- Holds the inner end of a ball trough below a folding tube frame, so that balls roll inward.
- Datum: the frame bolts' axis, at mid-width; z up.
- Frame legs: inner faces at y ±113, one M4 bolt through each.
- Trough rods: M4 threaded ends pass outward through the sides at z -45, with nuts on both faces.
- Balls of 40 mm roll through between the sides, above z -41.
- A basket rim lies at z -60 when the frame is open.
- A knock can push one rod end sideways with 30 N.
- 6,000 a year, two in each machine.

The balls need a clear gap between two sides that are tied below. A U of 2 mm S235 gives that with one laser-cut blank and two bends, then powder coat. Its base lies at z -56, under the trough and 4 mm above the basket's rim.

The sides are 12 mm wide at the rods. Higher up, each one widens into a gusset that runs 28 mm along the frame and 38 mm down.

Beside the frame bolt's 4.2 mm hole about 36 mm of metal remains. Even if one side took the whole 30 N knock, 45 mm below, it would see only 1,350 / 24 = 56 MPa there. The gusset belongs to the same blank and adds no operation.

CAD program (CadQuery, mm):

```python
"""Stirrup. Holds the trough's inner end below the frame, so that the balls roll into the basket."""

import cadquery as cq

SHEET, SHEET_R = 2, 2
WING_Y = 118
WING_D = 10
STIRRUP_W = 12
STIRRUP_DROP = 56
STIRRUP_TOP = 7
GUSSET = (28, 38)
ROD_DROP = 45

STIRRUP_Y = WING_Y - WING_D / 2


def trough(half_width, bottom, radius):
    """A block up to the stirrup's top, with its lower corners rounded."""
    return (
        cq.Workplane("XY", origin=(0, 0, bottom))
        .box(STIRRUP_W, 2 * half_width, STIRRUP_TOP - bottom, centered=(True, True, False))
        .edges("|X and <Z")
        .fillet(radius)
    )


def stirrup_gusset():
    """On each leg, toward the pivot."""
    (reach, drop), edge = GUSSET, -STIRRUP_W / 2
    return (
        cq.Workplane("XZ", origin=(0, STIRRUP_Y, 0))
        .polyline([(edge, STIRRUP_TOP), (edge - reach, STIRRUP_TOP - 3), (edge - reach, -3), (edge, -drop)])
        .close()
        .extrude(SHEET)
        .edges("|Y and <X")
        .fillet(2)
    )


y, low = STIRRUP_Y, -STIRRUP_DROP
gusset = stirrup_gusset()
bores = (
    cq.Workplane("XZ")
    .pushPoints([(0, 0), (0, -ROD_DROP)])
    .circle(4.2 / 2)
    .extrude(y, both=True)
)

result = (
    trough(y, low, SHEET + SHEET_R)
    .cut(trough(y - SHEET, low + SHEET, SHEET_R))
    .union(gusset)
    .union(gusset.mirror("XZ"))
    .cut(bores)
)
```
